Datum: shaft axis; z = 0 at the inlet, positive toward the nose; mm.
- Duct round the propeller of an underwater thruster. It carries the motor and fixes the thruster to the vehicle.
- Propeller: 76 across, blades from z = -23.1 to -8.9.
- Motor: four feet at 0, 90, 180 and 270°, 6.4 wide, z = -9.5 to -1.5, outer faces at radius 44.4, with radial pilots for 2.5 screws at z = -5.5. It enters from the inlet.
- Tail cone: four struts 2.2 thick at 45° between the feet. Their fingers reach radius 40.7 behind z = -22.6, with barbs to 41.4 near z = -25.
- Mounting plate at 0°, 49.5 from the axis: four M3 screws, 9.5 from z = -23.5 along and across, reaching 4 to 5 deep.
- Thrust 50 N ahead, 40 N astern. Sand, knocks, salt water.
- 2,400 a year.

At 2,400 a year a mould pays, and polycarbonate takes knocks.

The duct is a foil section, 96 mm across and 42 long, with a rounded inlet lip. Its throat is 78 mm wide at z = -22, 1 to 1.5 mm clear of the blades there. The bore widens both ways from the throat, so two mould halves can part at it without undercuts. The price is a larger tip gap ahead of the throat.

The motor's feet drop into seats 6.6 mm wide, open to the inlet, and countersunk screws hold them from outside. Grooves behind the throat guide the tail cone's fingers to four 3.2 mm catch holes, where a pin can push the barbs back.

A pad stands out to 49.5 mm with holes for four M3 inserts, 5 long. The thrust tips it by 50 × 49.5 = 2,475 N mm, about 63 N on the worst insert. Pockets between the inserts keep the plastic from sinking. A slide forms the pad, and the other radial holes are drilled in a jig.

The model, in build123d:

```python
"""Nozzle. A foil-section duct; the radial holes outside the pad are drilled after moulding."""

import math
from build123d import *

DRAFT = 0.7
SLOPE = math.tan(math.radians(DRAFT))
NOZZLE_R, NOZZLE_L, LIP_R = 48, 42, 1.6
THROAT_R, THROAT_Z, EXIT_R, EXIT_LAND, INLET_BOW = 39, -22, 40.8, 1.8, 0.4  # a flatter inlet keeps the wall under 6.3
PAD_X, PAD_Z, PAD_R, PAD_PCD, PAD_LOBE_R, PAD_POCKET = 49.5, -23.5, 13.5, 19, 4.6, 8.5
INSERT_D, INSERT_L = 4, 5
GATE_Y, GATE_Z, GATE_SPOT = -3.7, -12.8, (3.3, 0.3)  # the gate's stub is drilled below the pad's face
ARM_SCREW_Z = -5.5
ARM_CLEAR = 2.7
ARM_SINK = 6.2
FOOT_X, FOOT_W, FOOT_H = (37.5, 44.4), 6.4, 8
FOOT_PLAY = 0.2
STRUT_T = 2.2
FINGER_R = (39.4, 40.7)
FINGER_Z = -22.6
BARB_Z = -25.6
CATCH_D = 3.2
CATCH_Z = BARB_Z + 0.85
PAD_HOLES = [(PAD_PCD / 2 * a, PAD_PCD / 2 * b) for a, b in ((1, 0), (0, 1), (-1, 0), (0, -1))]
HANGING = (Align.CENTER, Align.CENTER, Align.MAX)


def polar(radius, degrees):
    return radius * math.cos(math.radians(degrees)), radius * math.sin(math.radians(degrees))


def section(points):
    """A half section through points (r, z), to revolve about z."""
    return Face(Wire.make_polygon([(r, 0, z) for r, z in points]))


STRUT_ANGLES = (45, 135, 225, 315)
ARM_ANGLES = (0, 90, 180, 270)


def radial(degrees, radius, z):
    """A plane that faces outward at that place."""
    return Plane((*polar(radius, degrees), z), (0, 0, 1), (*polar(1, degrees), 0))


drilled = True

lip_r, throat = NOZZLE_R - LIP_R, (THROAT_R, THROAT_Z)
inlet = (lip_r - LIP_R * math.cos(math.radians(30)), -LIP_R / 2)
with BuildPart() as part:
    with BuildSketch(Plane.XZ):
        with BuildLine():
            ThreePointArc((NOZZLE_R, -LIP_R), (lip_r, 0), inlet)
            SagittaArc(inlet, throat, -INLET_BOW)
            TangentArc(throat, (EXIT_R, -NOZZLE_L), tangent=(SLOPE, -1))
            Polyline((EXIT_R, -NOZZLE_L), (EXIT_R + EXIT_LAND, -NOZZLE_L), (NOZZLE_R, -LIP_R))
        make_face()
    revolve(axis=Axis.Z)
    # mounting pad: four M3 inserts, crosswise 19 apart
    with BuildPart(mode=Mode.PRIVATE) as pad:
        with BuildSketch(radial(0, PAD_X, PAD_Z)) as plan:
            Circle(PAD_R)
            with Locations(((ARM_SCREW_Z - PAD_Z) / 2, 0)):
                SlotCenterToCenter(ARM_SCREW_Z - PAD_Z, 2 * PAD_LOBE_R)
            fillet(plan.vertices().filter_by_position(Axis.X, PAD_R - 2, PAD_R - 0.1), 4)
        extrude(amount=THROAT_R - PAD_X, taper=-1.5)
        revolve(section([(0, 0), (lip_r, 0), (lip_r, -LIP_R), (THROAT_R + 3, THROAT_Z), (EXIT_R + EXIT_LAND / 2, -NOZZLE_L), (0, -NOZZLE_L)]), Axis.Z, mode=Mode.SUBTRACT)
    add(pad.part)
    with BuildSketch(radial(0, PAD_X, PAD_Z)):
        RectangleRounded(PAD_POCKET, PAD_POCKET, 1, rotation=45)
        with PolarLocations(PAD_PCD / 2, 4, 45):
            RectangleRounded(4.6, 6.4, 1.6)  # coring between the inserts
    extrude(amount=THROAT_R + 4 - PAD_X, taper=1.5, mode=Mode.SUBTRACT)
    with Locations(radial(0, PAD_X, PAD_Z)), Locations(*PAD_HOLES):
        Cylinder(INSERT_D / 2, INSERT_L + 1, align=HANGING, mode=Mode.SUBTRACT)
    # seats for the four arms, open toward the inlet
    with BuildSketch(Plane.XY.offset(ARM_SCREW_Z - FOOT_H / 2)):
        with PolarLocations(FOOT_X[1] + FOOT_PLAY / 2 - 5, 4):
            Rectangle(10, FOOT_W + FOOT_PLAY)
    extrude(amount=12, taper=-DRAFT, mode=Mode.SUBTRACT)
    with Locations(radial(0, NOZZLE_R, ARM_SCREW_Z)):
        CounterSinkHole(ARM_CLEAR / 2, ARM_SINK / 2, 5, counter_sink_angle=90)
    # grooves for the tail cone's fingers
    with BuildSketch(Plane.XY.offset(FINGER_Z)):
        with PolarLocations(FINGER_R[1] + FOOT_PLAY - 2, 4, STRUT_ANGLES[0]):
            Rectangle(4, STRUT_T + FOOT_PLAY)
    extrude(amount=-NOZZLE_L, taper=-DRAFT, mode=Mode.SUBTRACT)
    if drilled:
        with Locations(*[radial(angle, NOZZLE_R, ARM_SCREW_Z) for angle in ARM_ANGLES[1:]]):
            CounterSinkHole(ARM_CLEAR / 2, ARM_SINK / 2, 5, counter_sink_angle=90)
        with Locations(*[radial(angle, NOZZLE_R, CATCH_Z) for angle in STRUT_ANGLES]):
            Hole(CATCH_D / 2, 12)
        with Locations(Plane((PAD_X, GATE_Y, GATE_Z), z_dir=(1, 0, 0))):
            Hole(GATE_SPOT[0] / 2, GATE_SPOT[1])

result = part.part
```
